Needed: the lower half of the pale knight for a chessboard that drags its men by magnets from below. A separately carved horse's head goes on top.

Heights are from the playing surface:
- A felt pad, 18 mm across, fills the first 0.5 mm.
- A metal ring, 19 mm outside and 16 mm in bore, surrounds the foot from 0.5 to 7 mm.
- A magnet, 12 mm across and 1 mm thick, must lie centred with its lower face at 2.5 mm. This height sets the pull.
- The head's flat underside, 12.8 x 10.8 mm, sits at 27 mm. A round peg, 5.8 mm across and 7 mm long, points down from its middle.
- Men pass each other with their centres 25 mm apart, so stay within 24 mm across.
- Classic Staunton look in pale wood; handled daily.
- 2,000 a year.

Everything here is round about one axis, so the piece is turned from maple dowel, a pale, close-grained wood that holds fine beads.

The foot is a 15.8 mm spigot, which slips into the 16 mm ring with room for glue. From below, a 12.1 mm pocket 3 mm deep sets the magnet: seated on the pocket's floor at 3.5 mm, its lower face lies at 2.5 mm. The wall round it is 1.85 mm, and the ring supports it.

Above the ring the body swells to 20 mm, which leaves 5 mm between passing men. It then draws in to a waist and ends in a bead about 14 mm across under the head.

The peg's hole is 6 mm across and 8 mm deep, so surplus glue has 1 mm to go to and the head seats flat. A 1 mm countersink at its mouth clears glue at the peg's root. At the waist 3.6 mm of wood remains round the hole.

The part in build123d (millimetres):

```python
"""Light knight."""

import math
from build123d import *

PAD_T = 0.5
RING_TOP = 7
SPIGOT_D, SPIGOT_LEAD, TENON_LEAD = 15.8, 0.4, 1
MAGNET_HOLE = 12.1
MAGNET_DEPTH = 3
TALL = {"pawn": 54, "rook": 60, "knight": 66, "bishop": 71, "queen": 77, "king": 83}
KNIGHT_SEAT = 27
TENON_HOLE = 6
TENON_DEPTH = 8
FOOT_ROUNDS = [(8.8, 8, 1), (9.85, 9.4, -0.6), (-2, 13.8, 12)]
WAIST_ROUNDS = [(9.2, 23.7, -2.5), (6.5, 25.5, 0.7), (7.5, 27.6, -1.5)]
ROUNDS = {
    "pawn": WAIST_ROUNDS + [(7.2, 37.3, -3), (6.1, 41.1, 0.6), (4.9, 42.35, -0.6), (0, 47.5, 6.5)],
    "rook": [(9.5, 23.7, -2.5), (6.9, 25.7, 0.7), (7.5, 27.5, -1), (65.7, 47, -60), (6.4, 52.5, -0.6), (6.6, 53.9, 0.7), (6.9, 59.6, 0.4)],
    "knight": [(9.1, 23.7, -2.5), (6.3, 26.3, 0.7)],
    "bishop": WAIST_ROUNDS + [(6.5, 46, -3), (5.9, 49.7, 0.6), (4.9, 51.4, -0.7), (4.8, 53.2, 0.7), (4.6, 54.6, -0.6),
                              (-0.8, 60.4, 7), (2.3, 67.4, -0.6), (0, 68.9, 2.1)],
    "queen": WAIST_ROUNDS + [(6.6, 51.8, -3), (6, 55.5, 0.6), (5.1, 57.3, -0.7), (5.1, 59.2, 0.7), (5.3, 60.8, -0.6),
                             (19.9, 62.5, -15), (6.4, 70.4, 0.5), (1.9, 72.8, -0.6), (0, 74.9, 2.1)],
    "king": WAIST_ROUNDS + [(7, 52.6, -3), (6.6, 56.4, 0.6), (5.6, 58.2, -0.7), (5.7, 60, 0.7), (6, 61.5, -0.6),
                            (7.2, 75.2, 0.5), (2, 77.2, -0.6), (2.4, 79.7, 1.1), (2, 81.4, -0.6), (1.6, 82.6, 0.4)],
}
LOW = (Align.CENTER, Align.CENTER, Align.MIN)


def round_circles(circles):
    """The taut path round circles (x, y, radius; + keeps it on the left, 0 is a corner), as (start, end, radius) with radius 0 for a line."""
    path = []
    for (x0, y0, r0), (x1, y1, r1) in zip(circles, circles[1:]):
        heading = math.atan2(y1 - y0, x1 - x0) - math.asin((r1 - r0) / math.hypot(x1 - x0, y1 - y0))
        nx, ny = math.sin(heading), -math.cos(heading)
        start, end = (x0 + r0 * nx, y0 + r0 * ny), (x1 + r1 * nx, y1 + r1 * ny)
        if path and math.dist(path[-1][1], start) > 1e-6:
            path.append((path[-1][1], start, r0))
        path.append((start, end, 0))
    return path


def outline(path):
    """The face inside a path of lines and arcs, closed by a line if it is open."""
    with BuildSketch() as sketch:
        with BuildLine():
            for start, end, radius in path:
                if radius:
                    SagittaArc(start, end, math.copysign(math.sqrt(abs(radius**2 - math.dist(start, end) ** 2 / 4)), radius) - radius)
                else:
                    Line(start, end)
            if math.dist(path[-1][1], path[0][0]) > 1e-6:
                Line(path[-1][1], path[0][0])
        make_face()
    return sketch.sketch


def turned_outline(kind):
    """A chessman's outline from the ring's shoulder to the top."""
    top = KNIGHT_SEAT if kind == "knight" else TALL[kind]
    return round_circles([(SPIGOT_D / 2, RING_TOP, 0), *FOOT_ROUNDS, *ROUNDS[kind], (-1, top, 0)])[:-1]


def turned_man(kind):
    path = turned_outline(kind)
    r, top = path[-1][1]
    corners = [(r, top), *([(0, top)] if r > 1e-6 else []), (0, PAD_T),
               (SPIGOT_D / 2 - SPIGOT_LEAD, PAD_T), (SPIGOT_D / 2, PAD_T + SPIGOT_LEAD), (SPIGOT_D / 2, RING_TOP)]
    section = outline(path + [(a, b, 0) for a, b in zip(corners, corners[1:])])
    with BuildPart() as man:
        with BuildSketch(Plane.XZ):
            add(section)
        revolve(axis=Axis.Z)
        with Locations((0, 0, PAD_T)):
            Cylinder(MAGNET_HOLE / 2, MAGNET_DEPTH, align=LOW, mode=Mode.SUBTRACT)
    return man.part


blank = turned_man("knight")
with BuildPart() as base:
    add(blank)
    with Locations((0, 0, KNIGHT_SEAT)):
        CounterSinkHole(TENON_HOLE / 2, TENON_HOLE / 2 + TENON_LEAD, TENON_DEPTH, counter_sink_angle=90)

result = base.part
```
